Background: a collimator's aim is set by sliding its etched cross sideways. This cell holds the glass and is what gets pushed. Distances run rearward from a shoulder in the tube.

- Shoulder: flat from 18 mm bore out to a 26.2 mm bore, with a 0.4 mm radius left in the corner.
- Four M3 set screws point inward, 90 degrees apart, at 5 mm.
- A retainer ring, 23 mm bore and 4 mm long, holds the cell from behind; its thread runs from 8.5 to 15 mm.
- The cell must slide at least 0.5 mm each way and stay flat on the shoulder.
- Glass: 14 mm diameter, 2.5 mm thick, etched face forward at 3 mm, 5 mm field. A ring threaded 16 × 0.5, 3 mm long with a 14 mm nose 1.2 mm long, follows it.
- Purge gas must pass from the 18 mm bore to the retainer's.
- Yearly need: 300.

A 25 mm disc in the 26.2 mm bore has 0.6 mm of room each way. A sharp rim would meet the corner radius after only 0.2 mm and tip the cell. I bevel the sliding face's rim by 0.5 mm, so at full shift it still stops 0.1 mm short of the radius.

Four flats, 21.5 mm across, give the set screws square faces to push on, and the rounded corners between them bear on the retainer. The flats also make the gas path: two crossed slots in the front face lead out to them, and they pass inside the retainer's 23 mm bore. The cell is 10 mm long, so the retainer meets it inside its thread.

The glass sits in a 14.1 mm pocket behind a 5 mm opening, with a thread relief before the ring's thread. I turn the cell from 6061, mill flats and slots, and black anodise it.

CAD program (CadQuery, mm):

```python
"""Reticle cell."""

import cadquery as cq

HEAD_D = 38
RELIEF_W = 1.5
RELIEF_OVER = 0.4
NOTCH_W = 2.5
NOTCH_DEPTH = 1.5
RETICLE_THREAD = 16
RETICLE_CELL_D, RETICLE_CELL_AF, RETICLE_CELL_L, FIELD_D = 25, 21.5, 10, 5
SLIDE_BEVEL = 0.5  # on the sliding face's rim: clears the round corner of the head's shoulder as the aim is set
RETICLE_SEAT = 3
POCKET_D = 14.1
POCKET_L = 1.8


def rod(d, start, end):
    """A round length along z."""
    return cq.Workplane("XY", origin=(0, 0, start)).circle(d / 2).extrude(end - start)


def slots(width, depth, z, count=1):
    """Slots right across the end face at z."""
    slot = cq.Workplane("XY", origin=(0, 0, z)).box(HEAD_D, width, 2 * depth)
    result = slot
    for i in range(1, count):
        result = result.union(slot.rotate((0, 0, 0), (0, 0, 1), 180 / count * i))
    return result


step = RETICLE_SEAT + POCKET_L
cell = (
    rod(RETICLE_CELL_D, 0, RETICLE_CELL_L)
    .faces("<Z")
    .edges()
    .chamfer(SLIDE_BEVEL)
    .intersect(cq.Workplane("XY").rect(RETICLE_CELL_AF, RETICLE_CELL_AF).extrude(RETICLE_CELL_L))
    .cut(rod(FIELD_D, 0, RETICLE_CELL_L))
    .cut(rod(POCKET_D, RETICLE_SEAT, step))
    .cut(rod(RETICLE_THREAD + RELIEF_OVER, step, step + RELIEF_W))
    .cut(rod(RETICLE_THREAD, step, RETICLE_CELL_L))
    .cut(slots(NOTCH_W, NOTCH_DEPTH, 0, 2))  # the purge gas passes here
)

result = cell
```
